After each stroke of a two-hole punch, something must lift the lever and draw the pins out of the paper. This is the spring for one side; the punch has two, so 1,000,000 a year.

It works about the lever's pivot, which is the datum. A spacer of 7 mm diameter and 10 mm length sits there, between bracket walls 10.8 mm apart. The bracket's floor is 7.5 mm below the pivot. The lever's underside passes 7 mm from the pivot and stands 47° to the floor at rest, 5° when pressed.

Keep clear of the 5.52 mm punch pin, upright on the centre plane 9.8 mm behind the pivot, and of a 4 mm cross rivet that swings with the lever at 8.6 mm radius, 24° below its underside's direction.

That rivet lifts the pin. Give it at least 40 N at the bottom and 15 N at rest, allowing 6° for lost play, over 60,000 strokes.

There is a ready arbor at the pivot and little height, so a torsion spring fits better than a compression spring under the lever. One leg stands on the floor, the other pushes up under the lever.

It is coiled from 1.5 mm music wire and oiled. Fitted and at rest, as the program draws it, it has 5.3 turns at 9 mm mean diameter and its legs stand 79° apart. It must be coiled to its free shape: 5.2 turns at 9.2 mm, with the legs 114° apart. The legs flex like another 0.2 of a turn, so the rate is 206,000 x 1.5⁴ / (64 x 9 x 5.47) = 331 Nmm a radian, or 5.8 a degree. Fitting winds it up 35°, of which play takes 6. That gives 29 x 5.8 / 7.9 = 21 N at rest and 71 x 5.8 / 8.1 = 51 N at the bottom.

The wire then sees about 1400 MPa, so life is to be tested.

The coil is 10 mm wide and has 0.5 mm of play on the spacer at rest, still 0.3 when wound up. Its 8 mm legs leave at the two ends and stop just ahead of the pin. The coil clears the cross rivet by 1.3 mm.

CAD program (FreeCAD, mm):

```python
"""Return spring. Torsion spring: one leg stands on the bracket's floor, the other lifts the lever's top.

Drawn as fitted, at rest, wound up 35 degrees from its free shape.
"""

import FreeCAD as App
import Part
from FreeCAD import Vector
from math import asin, atan2, cos, degrees, hypot, radians, sin

PAPER_SLOT = 2.5  # takes 22 sheets
PIVOT_H = 11.5  # above the table
LEVER_RISE = 47
LEVER_T = 1.2
LEVER_TOP = 8.2
BRACKET_T = 1.5
FLOOR_Z = PAPER_SLOT - PIVOT_H
WIRE_D, COIL_R, COIL_PITCH, COIL_TURNS, LEG_L = 1.5, 4.5, 1.6, 5, 8
COIL_OUT = COIL_R + WIRE_D / 2
TIP_R, TIP_ANGLE = hypot(LEG_L, COIL_OUT), degrees(atan2(COIL_OUT, LEG_L))  # where a leg's tip bears, from the pivot
FLOOR_LEG_RISE = degrees(asin((FLOOR_Z + BRACKET_T) / TIP_R)) + TIP_ANGLE
LEVER_LEG_RISE = degrees(asin((LEVER_TOP - LEVER_T) / TIP_R)) - TIP_ANGLE
COIL_ANGLE = 360 * COIL_TURNS + 180 + FLOOR_LEG_RISE - LEVER_RISE - LEVER_LEG_RISE


def spring_coil():
    """The coil's centre line, about the pivot rivet, from the floor leg to the lever leg."""
    width = COIL_PITCH * COIL_ANGLE / 360
    start = Vector(0, sin(radians(FLOOR_LEG_RISE)), -cos(radians(FLOOR_LEG_RISE)))
    axis = Vector(-1, 0, 0)
    helix = Part.makeHelix(COIL_PITCH, width, COIL_R)
    helix.Placement = App.Placement(Vector(width / 2, 0, 0), App.Rotation(start, axis.cross(start), axis, "ZXY"))
    return helix.Edges[0]


def spring_legs():
    """Root and run of the floor leg and of the lever leg."""
    coil = spring_coil()
    run = lambda rise: Vector(0, cos(radians(rise)), sin(radians(rise))) * LEG_L
    return (
        (coil.valueAt(coil.FirstParameter), run(FLOOR_LEG_RISE)),
        (coil.valueAt(coil.LastParameter), run(LEVER_RISE + LEVER_LEG_RISE)),
    )


coil = spring_coil()
profile = Part.makeCircle(WIRE_D / 2, coil.valueAt(coil.FirstParameter), coil.tangentAt(coil.FirstParameter))
spring = Part.Wire(coil).makePipeShell([Part.Wire(profile)], True, True)
for root, run in spring_legs():
    end = min(spring.Faces, key=lambda face: face.CenterOfMass.distanceToPoint(root))
    spring = spring.fuse(end.extrude(run))

result = spring
Part.show(result)
```
